This eye ends the piston rod of a timber grapple's cylinder and pushes one jaw shut: 126 kN of push, 86 kN of pull.

Datum is the axis of its 44.92 mm pin. The jaw leaves 104.1 mm between its faces, and we want 1.25 mm of play a side. Two bronze-lined bushes, 45 x 50 x 40 mm, go in.

The rod is 44.92 mm and is welded on through its full section. It is bevelled down to a pilot 11.9 mm in diameter and 7 mm long, which must centre it and leave a 2 mm root gap. With the rod drawn in, the cylinder's head stops 58 mm from the pin axis.

An M8 x 1 grease nipple inside a 28.6 mm guard ring sits 35° outward of upright. Mud everywhere. 400 a year.

The jaw's gap less its play gives a width of 101.6 mm. A plain cross tube fills it and keeps the bushes far apart, so the eye can't rock on its pin. I turn it from heavy S355 tube, 86 mm outside, which leaves 18 mm of wall round the 50 mm bush seat. The two bushes carry 126,000/(2 × 40 × 45) = 35 MPa.

A 50 mm spot face, 38 mm from the pin axis, makes a flat floor for the weld groove. In it a 12 mm socket goes 5 mm deeper. The rod's 7 mm pilot bottoms there and sets the 2 mm root gap. The eye's 43 mm radius stays 15 mm clear of the cylinder's head.

A second spot face, 40 mm from the axis, seats the nipple and its guard. The bush seat is bored after welding, so heat doesn't spoil it. The eye's outer edges have 3 mm chamfers.

CAD program (build123d, mm):

```python
"""Rod eye. The pin runs along z, y is up, and the rod comes from -x."""

import math
from build123d import *

WELD_GAP = 0.4  # on diameter, where a turned piece is welded into a pierced or milled hole
BORE = 45  # H7
BUSH_OD = 50
LEAD_IN = 1
RING_D = 28.575
RING_H = 16
NIPPLE_D, NIPPLE_DRILL = 8, 7  # DIN 71412 A, M8 x 1
NIPPLE_TAP_DEEP = 8
EYE_W = 101.6
EYE_NIPPLE_LEAN = 35
EYE_D, EYE_EDGE, ROD_EYE_SEAT = 86, 3, 40
SPOT_D, SPOT_AT = 50, 38  # spot face on the eye, the floor of the rod's weld groove
SOCKET_D = 12
SOCKET_AT = 33


def polar(r, angle):
    return (r * math.cos(math.radians(angle)), r * math.sin(math.radians(angle)))


def turned(profile):
    """A solid of revolution about z, from its half section (radius, z)."""
    with BuildPart() as body:
        with BuildSketch(Plane.XZ):
            Polygon(*profile, align=None)
        revolve(axis=Axis.Z)
    return body.part


def drilled(at, along, d, depth):
    """What a 118 degree drill takes out."""
    return Plane(at, z_dir=along) * turned([(0, 0), (d / 2, 0), (d / 2, depth), (0, depth + 0.3 * d)])


def bored(at, along, d, depth):
    """A hole with a flat floor, or the length of a thread."""
    return Plane(at, z_dir=along) * turned([(0, 0), (d / 2, 0), (d / 2, depth), (0, depth)])


def nipple_hole(at, along, depth):
    return drilled(at, along, NIPPLE_DRILL, depth) + bored(at, along, NIPPLE_D, NIPPLE_TAP_DEEP)


def seat(d, length):
    """A through bore along z, with a lead-in at both ends."""
    r = d / 2
    return turned([(0, 0), (r + LEAD_IN, 0), (r, LEAD_IN), (r, length - LEAD_IN), (r + LEAD_IN, length), (0, length)])


EYE_NIPPLE = polar(1, 90 - EYE_NIPPLE_LEAN)  # outward and up

bore, grease = Pos(0, 0, -EYE_W / 2) * seat(BUSH_OD, EYE_W), nipple_hole(Vector(EYE_NIPPLE) * ROD_EYE_SEAT, -Vector(EYE_NIPPLE), ROD_EYE_SEAT - BORE / 2)
with BuildPart() as eye:
    Cylinder(EYE_D / 2, EYE_W)
    chamfer(eye.edges().filter_by(GeomType.CIRCLE), EYE_EDGE)
    add(bore, mode=Mode.SUBTRACT)
    with BuildSketch(Plane(Vector(EYE_NIPPLE) * ROD_EYE_SEAT, z_dir=EYE_NIPPLE)):  # spot face for the nipple and its guard
        Circle((RING_D + WELD_GAP) / 2)
    extrude(amount=RING_H, mode=Mode.SUBTRACT)
    add(grease, mode=Mode.SUBTRACT)
    for d, at in ((SPOT_D, SPOT_AT), (SOCKET_D, SOCKET_AT)):
        with BuildSketch(Plane.YZ.offset(-at)):
            Circle(d / 2)
        extrude(amount=-EYE_D / 2, mode=Mode.SUBTRACT)

result = eye.part
```
